- Job: one half of the floor of a small building-block robot car. It carries the battery and ties the two side walls together.
- Datum: the frame's centre, X across the car, Z up.
- Side walls: their inner faces stand at X = ±44.1 mm. Each is joined by two level pins at Y = ±8, Z = 0.
- Cross beam on top, along X at Y = 0: two upright pins at X = ±40.
- Battery: the underside of a round cell runs along X at Y = -18.8 and rests at Z = 3.9.
- Customers add their own blocks on an 8 mm grid, from above, below and the sides. Pins are 4.8 mm, made for beams 7.8 mm thick.
- Load: a 1 kg car lifted by its floor, so 5 N on this piece.
- Indoors, dry. The maker's moulds take up to four side slides.
- 6,000 a year.

Customers want holes from every side, so I make an open rim of 5 x 11 grid places, 87.8 x 39.8 x 7.8 mm. Holes through the face alternate with holes through the edge, 14 of each, so no two cross. The wall and cross-beam pins fall on this pattern, and the battery cell rests on one long rail.

It is moulded in ABS. The two mould halves form the face holes and one slide on each side forms the edge holes, which uses all four. The edge bores are straight, so they hold a pin alike from either side. Notches 0.8 mm deep inside the rim give the pins' lips room to open. A pin put in from inside must sink its 5.9 mm collar there, so the notches are 6.1 mm wide, like the counterbores. At 5.7 mm they would still clear the lips, but the collar would bind by 0.1 mm a side.

Shallow recesses above and below each edge hole leave about 0.95 mm of wall over the bore, and only about 0.4 mm at the crown of the outer counterbore, where the recess ends just short of it. Lifted at mid-length, each long rail takes 2.5 N: 2.5 x 80 / 4 = 50 N mm, which stays under 2 MPa at the holes.

CAD program (CadQuery, mm):

```python
"""Floor frame."""

import math
import cadquery as cq

PITCH = 8
DRAFT = 0.6
BEAM_T = 7.8
HOLE_D, SINK_D, SINK_H = 4.9, 6.1, 0.8


def polar(radius, angle):
    return radius * math.cos(math.radians(angle)), radius * math.sin(math.radians(angle))


def lean(height):
    """What a drafted wall gives way over that height."""
    return height * math.tan(math.radians(DRAFT))


def hole_core(start, widens):
    """A bore from that height up to its counterbore."""
    seat, sink = BEAM_T / 2 - SINK_H, SINK_H + 0.5
    return (
        cq.Workplane("XZ")
        .polyline([
            (0, start),
            (HOLE_D / 2, start),
            (HOLE_D / 2 + widens, seat),
            (SINK_D / 2, seat),
            (SINK_D / 2 + lean(sink), seat + sink),
            (0, seat + sink),
        ])
        .close()
        .revolve(360, (0, 0), (0, 1))
    )


def pin_hole():
    """The room of a pin hole along z, with its two counterbores."""
    return hole_core(0, lean(BEAM_T / 2 - SINK_H)).mirror("XY", union=True)


def rim_cells(long, wide):
    """The holes round an open frame: those through its face, and those through its edges with their outward angle."""
    face, edge = [], []
    for i in range(long):
        for j in range(wide):
            at = (PITCH * (i - (long - 1) / 2), PITCH * (j - (wide - 1) / 2))
            if i in (0, long - 1) or j in (0, wide - 1):
                if (i + j) % 2 == 0:
                    face.append(at)
                else:
                    edge.append((at, (180 if i == 0 else 0) if j % 2 else (270 if j == 0 else 90)))
    return face, edge


def edge_hole(at, angle):
    """The bore and the outer counterbore of a hole through a frame's edge. The bore is straight, so that it holds a pin alike from either side."""
    plane = cq.Plane(origin=(*at, 0), xDir=(0, 0, 1), normal=(*polar(1, angle), 0))
    return hole_core(-BEAM_T / 2, 0).val().moved(plane.location)


def drafted_opening(length, width, x=0):
    """A rectangular opening that widens upwards from z = 0 and reaches past the frame's face."""
    height = BEAM_T / 2 + 1
    return (
        cq.Workplane("XY", origin=(x, 0, 0))
        .rect(length, width)
        .workplane(offset=height)
        .rect(length + 2 * lean(height), width + 2 * lean(height))
        .loft(ruled=True)
    )


long = 11
wide = 5

face, edge = rim_cells(long, wide)
size = PITCH * (long - 1), PITCH * (wide - 1)

outline = cq.Sketch().rect(size[0] + BEAM_T, size[1] + BEAM_T).vertices().fillet(BEAM_T / 2)
frame = cq.Workplane("XY").placeSketch(outline).extrude(BEAM_T / 2, taper=DRAFT)
frame = frame.cut(drafted_opening(size[0] - BEAM_T, size[1] - BEAM_T))

notch = drafted_opening(2 * SINK_H, SINK_D, -BEAM_T / 2)  # room for a pin's lip, or for its collar from inside
pocket = (
    cq.Workplane("XY", origin=(0.4, 0, BEAM_T / 2 - 0.5))
    .rect(5, 7.6)
    .extrude(1)
    .edges("|Z")
    .fillet(0.6)
)
for at, angle in edge:
    spot = cq.Location(cq.Vector(*at, 0), cq.Vector(0, 0, 1), angle)
    frame = frame.cut(cq.Workplane(obj=notch.val().moved(spot)))
    frame = frame.cut(cq.Workplane(obj=pocket.val().moved(spot)))

frame = frame.mirror("XY", union=True)

pin = pin_hole()
for at in face:
    frame = frame.cut(pin.translate((*at, 0)))
for at, angle in edge:
    frame = frame.cut(cq.Workplane(obj=edge_hole(at, angle)))

result = frame
```
